A robot clings to tank walls with four suction cups, each with its own pump head. This part measures each cup's vacuum and lets air in to release them.

- Four hoses arrive, two from each side, on straight M5 fittings with 12 mm hexagons.
- Each cup needs a pressure sensor, M5 with a 10 mm hexagon, standing upright.
- One M5 vent valve, 12 mm hexagon, facing rearward, serves all four.
- When one cup leaks, its air must not reach the other three. Cartridge check valves, 4.23 across and 7 long, are on hand to be pressed in.
- It stands on a 1.5 mm shelf. Two M3 screws come up through it on the centre line across the robot, 14 mm either side of the middle.
- Vacuum to 70 kPa; damp air.
- One per robot, 30 a year.

Four separate lanes joined only through valves are easiest to get by drilling a solid block. It is 38 x 48 x 18 of 6061, milled and drilled; 30 a year justify no tool.

The hoses enter two opposite sides, 20 mm apart, which leaves at least 6 mm between the fittings' hexagons. Each lane is a 4.2 hole running inward to 5 mm from the middle, then 2.5 onward. The step is the seat for the pressed-in check valve.

A gallery of 4.2, drilled from the rear face, crosses all lanes at the middle and starts at the vent valve's port. Air can pass from gallery to lane but not back, so a leaking cup stays alone.

The sensors screw in from above, 14.5 mm out from the middle. That is outboard of the check valves, so each reads its own cup. The two M3 threads come up between the lanes and miss every bore.

The part in FreeCAD (millimetres):

```python
"""Manifold. Each cup has a lane with its sensor. Air from the vent valve reaches the lanes through check valves, so a lost cup cannot fill the others."""

import math
import FreeCAD as App
import Part
from FreeCAD import Vector

LEFT, RIGHT = 1, -1
SIDES = (LEFT, RIGHT)
UP = Vector(0, 0, 1)
DOWN = Vector(0, 0, -1)
ASTERN = Vector(-1, 0, 0)
PITCHES = {2: 0.4, 2.5: 0.45, 3: 0.5, 4: 0.7, 5: 0.8, 6: 1, 10: 1, 12: 1, 16: 1, 22: 1}  # from M10 up, fine threads
MANIFOLD_L, MANIFOLD_W, MANIFOLD_H, LANE_PITCH, GALLERY_Z = 38, 48, 18, 20, 8
SENSOR_Y = 14.5
CARTRIDGE_Y = 5
GALLERY_L = (MANIFOLD_L + LANE_PITCH) / 2 + 0.5
LANES = (-LANE_PITCH / 2, LANE_PITCH / 2)  # rear cups, front cups
MANIFOLD_SCREWS = [(0, -14), (0, 14)]


def drill_point(d):
    return d / 2 / math.tan(math.radians(59))


def drilled(d, depth, point, way=UP):
    """A blind hole that ends in the drill's point."""
    inward = way * -1
    tip = Part.makeCone(d / 2, 0, drill_point(d), point + inward * depth, inward)
    return bored(d, depth, point, way).fuse(tip)


def bored(d, depth, point, way=UP):
    """A hole with a flat floor, or one right through."""
    return Part.makeCylinder(d / 2, depth, point, way * -1)


def tapped(d, depth, point, way=UP):
    """A blind thread; the tap drill goes three pitches deeper."""
    core, deep = d - PITCHES[d], depth + 3 * PITCHES[d]
    return bored(d, depth, point, way).fuse(drilled(core, deep, point, way))


block = Part.makeBox(MANIFOLD_L, MANIFOLD_W, MANIFOLD_H, Vector(-MANIFOLD_L / 2, -MANIFOLD_W / 2, 0))
uprights = [e for e in block.Edges if e.BoundBox.ZLength > MANIFOLD_H / 2]
block = block.makeFillet(2, uprights)

port = Vector(-MANIFOLD_L / 2, 0, GALLERY_Z)
block = block.cut(bored(5, 5.5, port, ASTERN))
block = block.cut(drilled(4.2, GALLERY_L, port, ASTERN))

for x in LANES:
    for s in SIDES:
        port, way = Vector(x, s * MANIFOLD_W / 2, GALLERY_Z), Vector(0, s, 0)
        block = block.cut(bored(5, 5.5, port, way))
        block = block.cut(bored(4.2, MANIFOLD_W / 2 - CARTRIDGE_Y, port, way))
        block = block.cut(bored(2.5, MANIFOLD_W / 2, port, way))
    for s in SIDES:
        block = block.cut(tapped(5, 6.5, Vector(x, s * SENSOR_Y, MANIFOLD_H)))

for x, y in MANIFOLD_SCREWS:
    block = block.cut(tapped(3, 8, Vector(x, y, 0), DOWN))

result = block.removeSplitter()
Part.show(result)
```
